The cover at the blunt end of a pool cleaner hides a steel weight, lets water through to two side inlets and gives the product a face that shoppers recognise. With the origin on the floor under the foot's centre and x toward the hose end, it stands on a round flange of 63 mm radius at z = 24. A springy post at x = -46.4, 8 mm wide, hooks it with a barb at z = 67, and two lugs on the valve body, their tips at y = ±37.7, hold it down at x = 48, z = 31.5. Inside are the weight (x -51.6 to -21.6, 60 mm wide, top sloping from z = 44 to 74) and, behind it, a body 66 mm wide; the inlets, 20 x 10 mm, are at x = 3, z = 32. Between weight and body, at x = -19.2, stands a cross wall 71 mm wide at its foot, which narrows above z = 51 to 57 mm at z = 58. Two sills on the flange, 3 mm high, at y = ±38 and from x = -11.9 to 14.4, place the cover lengthwise. A disc turns below, up to z = 18.2. It bumps into walls and sits in the sun; plan on 30,000 a year, removable without tools.

A 2.5 mm shell in ASA, about 4 mm thick in the wings, keeps its colour outdoors and stays light. Everything inside is open from below, so one core forms the hollow, the water openings and the undersides of the wings.

The front follows the weight's slope and carries a raised crest. Two wings spread to 214 mm and give it its face. They overhang the openings in the sides, which run from x = -12 to 14.5 and up to z = 43, and leave both inlets free.

The edge rests on the flange, and the chin laps over its rim down to z = 20, still above the disc. On top a window shows the post's barb, so the owner can press it back. At the rear two heels spring over the body's lugs by about 1.2 mm. The plaque with its two lugs, the front grooves and the side pips are decoration; only the pips need slides. The grooves are shallow, as this face bumps into walls: they leave about 1.6 mm of the 2.5 mm front. Set 1 mm further back, they would bite about 1.8 mm deep and leave only 0.7 mm.

The model, in build123d:

```python
"""Nose shell."""

from functools import cache
from math import radians, sin, tan
from build123d import *

DRAFT = 1  # degrees, on moulded faces
CORE_DRAFT = 0.6  # on the outer side of the walls under the wings
WALL = 2.5
PLAY = 0.3  # between mouldings that move or click together
FAR = 150  # reach of a cutter that runs clear of its piece
ON_BASE = (Align.CENTER, Align.CENTER, Align.MIN)
FLANGE_R = 63
FLANGE_TOP = 24
LATCH_Z = 67
NOSE_BASE, NOSE_TOP, NOSE_BACK = 15, 99, 62  # extent of the hull before it is trimmed
NOSE_HALF, NOSE_TUMBLE = 39.6, 2.2  # half width at the base; lean of the sides
CREST_HALF = 22
NOSE_ROWS = (  # z; x of the crest, of the valley beside it, and of the shoulder's end; slope of the front
    (15, -68.3, -64.5, -46, 88),
    (29, -67.4, -62.3, -44, 82),
    (43, -64.2, -57.3, -40, 71),
    (57, -57, -48.8, -33, 55),
    (71, -42.8, -35.4, -20, 40),
    (85, -23, -16.3, -3, 32),
    (99, 7, 10.5, 22, 23),
)
NOSE_EDGE = ((-12, 98), (17, 72.5), (45.4, 33.5))  # arc along the side panels
HEEL_TOP, HEEL_X = 31.5, 52.5
TONGUE_X, TONGUE_R, TONGUE_Z = -24, 21.5, 84  # round end of the crest
CHIN_X, CHIN_Z = -54, 20  # it laps over the flange's rim
GILL_FRONT, GILL_REAR, GILL_TOP, GILL_R = -12, 14.5, 43, 7  # water opening under each wing
WING_ROWS = (  # y, and the camber of the upper face as x, z
    (32, ((-50, 21), (-41, 36), (-26, 48), (-3, 55), (30, 58))),
    (52, ((-51, 19), (-41, 33), (-26, 45), (-3, 52), (30, 55))),
    (72, ((-51, 18), (-40, 30), (-25, 42), (-3, 50), (30, 53))),
    (92, ((-49, 16), (-37, 27), (-23, 38), (-3, 48), (30, 52))),
    (112, ((-47, 10), (-31, 24), (-18, 35), (0, 46), (30, 52))),
)
WING_LEADING = ((-44, 34), (-44.5, 60), (-39.5, 86), (-29, 107))
WING_TIP = (1, 107)
WING_TRAILING = ((-6, 88), (-8, 68), (-1, 53), (13, 45), (29, 38.5))
WING_SKIN, WING_EDGE_R = (2, 0, -3.8), 2.6  # from the upper face to the lower; round edge
WING_LAND = ((39, 25.6), (52, 23.5), (78, 22.1), (108, 23.5))  # y, z of the land that blunts the leading edge from below
WING_ROOT_Y, WING_BLEND_R = 39.7, 2.5
WINDOW_X, WINDOW_SIZE = -42.6, (8.4, 13)
PLAQUE_X, PLAQUE_SIZE, PLAQUE_Z, PLAQUE_SLOPE = -42, (25, 20), 72.3, 42
LUG_X, LUG_SIZE, LUG_HEIGHT = (-51.5, -35), 6, 1.8
PIP_X, PIP_Z, PIP_D, PIP_H = -16, 58, 5, 1.2
GROOVE_Y, GROOVE_X, GROOVE_D, GROOVE_LEAN = 11, -69, 3.4, 7  # shallow, as the front bumps into walls


def slope(angle):
    return tan(radians(angle))


def nose_half(z, wall=0):
    return NOSE_HALF - wall - (z - NOSE_BASE) * slope(NOSE_TUMBLE)


@cache
def nose_hull(wall=0):
    """A crest between two round shoulders, lofted through level sections; with wall, the room inside it."""
    with BuildPart() as hull:
        for z, crest, valley, shoulder, front in NOSE_ROWS:
            back, half = wall / sin(radians(front)), nose_half(z, wall)
            crest, valley, shoulder = crest + back, valley + back, shoulder + back / 2
            with BuildSketch(Plane.XY.offset(z)):
                with BuildLine():
                    ThreePointArc((valley, -CREST_HALF), (crest, 0), (valley, CREST_HALF))
                    for side in (-1, 1):
                        Bezier((valley, side * CREST_HALF), (valley + (shoulder - valley) / 10, side * (half - 2)), (valley + (shoulder - valley) / 4, side * half), (shoulder, side * half))
                    Polyline((shoulder, -half), (NOSE_BACK + wall, -half), (NOSE_BACK + wall, half), (shoulder, half))
                make_face()
        loft()
    return hull.part


def wing_vault(skins):
    """All that lies under a wing's upper face, when that is moved down by so many skins."""
    with BuildPart() as vault:
        for y, camber in WING_ROWS:
            with BuildSketch(Plane.XZ.offset(-y)):
                with BuildLine():
                    Spline(*camber)
                    Polyline(camber[-1], (camber[-1][0], 0), (camber[0][0], 0), camber[0])
                make_face()
        loft()
    return vault.part.moved(Location(Vector(WING_SKIN) * skins))


def wing_plan():
    """The wing seen from above, drawn up with draft."""
    height = NOSE_TOP / 2
    with BuildPart() as plan:
        for z, shrink in ((NOSE_BASE, 0), (NOSE_BASE + height, height * slope(1.5 * DRAFT))):
            leading = [(x + shrink, y - shrink * (y == WING_TIP[1])) for x, y in WING_LEADING]
            trailing = [(x - shrink, y - shrink) for x, y in (WING_TIP, *WING_TRAILING)]
            with BuildSketch(Plane.XY.offset(z)) as outline:
                with BuildLine():
                    Spline(*leading)
                    Line(leading[-1], trailing[0])
                    Spline(*trailing)
                    Polyline(trailing[-1], (trailing[-1][0], leading[0][1]), leading[0])
                make_face()
                fillet(outline.vertices().filter_by_position(Axis.Y, WING_TIP[1] - 3, FAR), 2 * WING_EDGE_R)
        loft()
    return plan.part


@cache
def nose_skin():
    """The outside, solid down to the hull's base."""
    with BuildPart() as wing:
        add(wing_vault(0))
        add(wing_plan(), mode=Mode.INTERSECT)
        upper = max(wing.faces(), key=lambda face: face.area * face.normal_at().Z)
        fillet([edge for edge in upper.edges() if edge.center().Y > WING_ROOT_Y], WING_EDGE_R)
    plaque_top = Plane(Location((PLAQUE_X, 0, PLAQUE_Z), (0, -PLAQUE_SLOPE, 0)))
    start_z = PLAQUE_Z - PLAQUE_SIZE[0]
    with BuildPart() as lugs:
        with BuildSketch(Plane.XY.offset(PLAQUE_Z - PLAQUE_SIZE[0] * 0.6)):
            for x, way in zip(LUG_X, (180, 0)):
                with Locations((x, 0)):
                    RegularPolygon(LUG_SIZE * 0.65, 3, rotation=way)
        extrude(amount=PLAQUE_SIZE[0] * 1.2, taper=DRAFT)
        split(bisect_by=plaque_top.offset(LUG_HEIGHT), keep=Keep.BOTTOM)
    with BuildPart() as plaque:
        for z, grow in ((start_z, 1), (start_z + 2 * PLAQUE_SIZE[0], -1)):
            with BuildSketch(Plane.XY.offset(z)):
                with Locations((PLAQUE_X, 0)):
                    SlotOverall(PLAQUE_SIZE[0] + grow, PLAQUE_SIZE[1] + grow)
        loft()
        split(bisect_by=plaque_top, keep=Keep.BOTTOM)
    with BuildPart() as trim:
        # the edge along the body's panels, which ends in a heel
        with BuildSketch(Plane.XZ):
            with BuildLine():
                ThreePointArc(*NOSE_EDGE)
                Polyline(NOSE_EDGE[-1], (NOSE_EDGE[-1][0] + 0.5, HEEL_TOP), (HEEL_X - 1, HEEL_TOP), (HEEL_X, HEEL_TOP - 2), (HEEL_X + 1, 0), (FAR, 0), (FAR, FAR), (NOSE_EDGE[0][0] - 1, FAR), NOSE_EDGE[0])
            make_face()
        extrude(amount=FAR, both=True)
        # round end of the crest
        with BuildSketch(Plane.XY.offset(TONGUE_Z)):
            with Locations((TONGUE_X + TONGUE_R * 0.35, 0)):
                Rectangle(TONGUE_R * 2, 2 * CREST_HALF + 3, align=(Align.MIN, Align.CENTER))
        extrude(amount=FAR / 3, taper=-DRAFT)
        with Locations((TONGUE_X, 0, TONGUE_Z - 1)):
            Cone(TONGUE_R, TONGUE_R - 1, FAR / 3 + 2, align=ON_BASE, mode=Mode.SUBTRACT)
    with BuildPart() as skin:
        add(nose_hull())
        add([wing.part, wing.part.mirror(Plane.XZ)])
        fillet([edge for edge in skin.edges(Select.NEW) if edge.center().Z > NOSE_BASE + 1], WING_BLEND_R)
        add(trim.part, mode=Mode.SUBTRACT)
        add([plaque.part, lugs.part])
        for side in (-1, 1):
            with Locations(Location((PIP_X, side * (nose_half(PIP_Z) - 1), PIP_Z), (-90 * side, 0, 0))):
                Cone(PIP_D / 2 + 0.5, PIP_D / 2 - 0.7, PIP_H + 1, align=ON_BASE)
            with Locations(Location((GROOVE_X, side * GROOVE_Y, NOSE_BASE - 1), (0, GROOVE_LEAN, 0))):
                Cylinder(GROOVE_D / 2, FAR / 3, align=ON_BASE, mode=Mode.SUBTRACT)
        # latch window, with a ledge for the barb
        with BuildSketch(Plane.XY.offset(LATCH_Z - 7)):
            with Locations((WINDOW_X, 0)):
                Rectangle(WINDOW_SIZE[0] - 0.2, WINDOW_SIZE[1])
        extrude(amount=FAR / 3, taper=-DRAFT, mode=Mode.SUBTRACT)
        with BuildSketch(Plane.XY.offset(LATCH_Z - PLAY)):
            with Locations((WINDOW_X - 2, 0)):
                Rectangle(WINDOW_SIZE[0], WINDOW_SIZE[1] - 1)
        extrude(amount=FAR / 3, taper=-DRAFT, mode=Mode.SUBTRACT)
    return skin.part


@cache
def nose_relief():
    """What is open from below: under the wings, the gills, and the seat on the foot's flange."""
    with BuildPart() as under_wing:
        add(wing_vault(1))
        with BuildSketch(Plane.YZ):
            with BuildLine():
                Spline(*WING_LAND)
                Polyline(WING_LAND[-1], (WING_LAND[-1][0], 0), (WING_LAND[0][0], 0), WING_LAND[0])
            make_face()
        extrude(amount=FAR / 2, dir=(-1, 0, 0))
        split(bisect_by=Plane((0, WING_ROOT_Y, NOSE_BASE), z_dir=(0, 1, -slope(CORE_DRAFT))))
    lean = GILL_TOP * slope(2 * DRAFT)
    with BuildPart() as relief:
        with BuildSketch(Plane.XZ) as seat:
            with BuildLine():
                Polyline((-FAR / 2, 0), (-FAR / 2, CHIN_Z), (CHIN_X, CHIN_Z), (CHIN_X + 1, FLANGE_TOP), (GILL_FRONT, FLANGE_TOP), (GILL_FRONT + lean, GILL_TOP),
                         (GILL_REAR - lean, GILL_TOP), (GILL_REAR, FLANGE_TOP), (FAR / 2, FLANGE_TOP), (FAR / 2, 0), close=True)
            make_face()
            fillet(seat.vertices().group_by(Axis.Y)[-1], GILL_R)
        extrude(amount=WING_ROOT_Y + 1, both=True)
        Cone(FLANGE_R + 1, FLANGE_R + PLAY, FLANGE_TOP, align=ON_BASE)
        add([under_wing.part, under_wing.part.mirror(Plane.XZ)])
    return relief.part


@cache
def make_nose_shell():
    with BuildPart() as nose:
        add(nose_skin())
        add(nose_hull(WALL), mode=Mode.SUBTRACT)
        add(nose_relief(), mode=Mode.SUBTRACT)
    return nose.part


result = make_nose_shell()
```
